- Carries one driven wheel of a 64 g toy robot and turns it from a plastic gear.
- Stations along the axle, from the robot's middle plane: inner plastic seat 7.2 to 8.4 mm; gear with hub 8.6 to 14 mm; outer seat in the case wall 14.8 to 15.9 mm; wheel hub from 16.15 mm to the floor of its blind bore at 21.4 mm.
- All bores will be made to suit the axle. At their outer ends the gear's hub is 3.7 mm across and the wheel's 3.8 mm.
- Gear and wheel are pressed on from opposite ends and must not slip at 13.4 mN m.
- The wheel gets 15 N across the axle, at 18.8 mm, when a child leans on the toy.
- A pull on the wheel mustn't draw the axle out of the case.
- About 104 rpm, greased inside, indoor air outside. 400,000 a year.

Bending sets the diameter. From the outer seat's middle to the wheel is 3.5 mm, so 15 N gives 52 N mm. At 1.5 mm diameter that is 160 MPa; at 1 mm it would be over 500 MPa, which is too near a bent axle. The 1.5 mm shank also leaves more than 1 mm of plastic round it in both hubs.

The length is 14.5 mm, from 6.9 mm to the floor of the wheel's bore, so it passes right through the inner seat.

A collar 2.4 mm across and 0.6 mm thick stands between gear and outer wall. The gear is pressed up to it, which sets its position. If the wheel is pulled, the collar meets the wall after 0.2 mm.

Cold heading upsets that collar from plain wire. Turning would cut most of a 2.4 mm bar to chips, 400,000 times a year. The ends are tapered 0.2 mm a side over 0.3 mm, so they enter the tight bores without shaving them.

A smooth shank wouldn't surely hold gear and wheel at 13.4 mN m. Their bores are 0.02 mm under the shank; a moulded bore's tolerance can use that up, and then the grip is nil. So the axle has a straight knurl of 24 ridges, rolled after heading to 1.56 to 1.6 mm across, at 10 to 13 mm and at 17 to 20 mm from the middle plane. The seats stay smooth. If half the plastic round 3 mm of knurl takes 20 MPa in shear, it holds about 106 mN m. The grooves leave a core of about 1.4 mm, but bending there is at most 36 N mm, or 133 MPa, so the outer seat still sees the most.

The model, in CadQuery:

```python
"""Half axle, drawn along z: its inner end, 6.9 mm from the robot's middle plane, lies on z = 0, and the wheel's end is up."""

import cadquery as cq

PLAY = 0.1  # the collar stands twice this far from the outer wall
LEAD, BORE_LEAD = 0.3, 0.2  # taper of the ends: its length, and how much it takes off a side
AXLE_D = 1.5
AXLE_IN = 6.9
AXLE_L = 14.5
AXLE_COLLAR = (2.4, 0.6)
KNURL_D, KNURL_RIDGES = 1.58, 24  # across the ridges, 1.56 to 1.6; rolled after heading
KNURLS = [(10, 13), (17, 20)]  # under gear and wheel, from the robot's middle plane
CASE_X = 15.9
CASE_WALL = 1.1
COLLAR_X = CASE_X - CASE_WALL - 2 * PLAY - AXLE_COLLAR[1]


def axle_outline():
    r, collar, low = AXLE_D / 2, AXLE_COLLAR[0] / 2, COLLAR_X - AXLE_IN
    high = low + AXLE_COLLAR[1]
    return [(r - BORE_LEAD, 0), (r, LEAD), (r, low), (collar, low), (collar, high), (r, high), (r, AXLE_L - LEAD), (r - BORE_LEAD, AXLE_L)]


def knurl_bars(start, end, radius, turn):
    return (
        cq.Workplane("XY", origin=(0, 0, start - AXLE_IN))
        .polarArray(radius, turn, 360, KNURL_RIDGES)
        .polygon(4, 4 * rise)
        .extrude(end - start)
    )


body = (
    cq.Workplane("XZ")
    .polyline([(0, 0), *axle_outline(), (0, AXLE_L)])
    .close()
    .revolve(360, (0, 0), (0, 1))
)

rise = (KNURL_D - AXLE_D) / 2
for start, end in KNURLS:  # ridges first, then the grooves between them, as deep as the ridges are high
    body = body.union(knurl_bars(start, end, AXLE_D / 2 - rise, 0))
    body = body.cut(knurl_bars(start, end, AXLE_D / 2 + rise, 180 / KNURL_RIDGES))

result = body
```
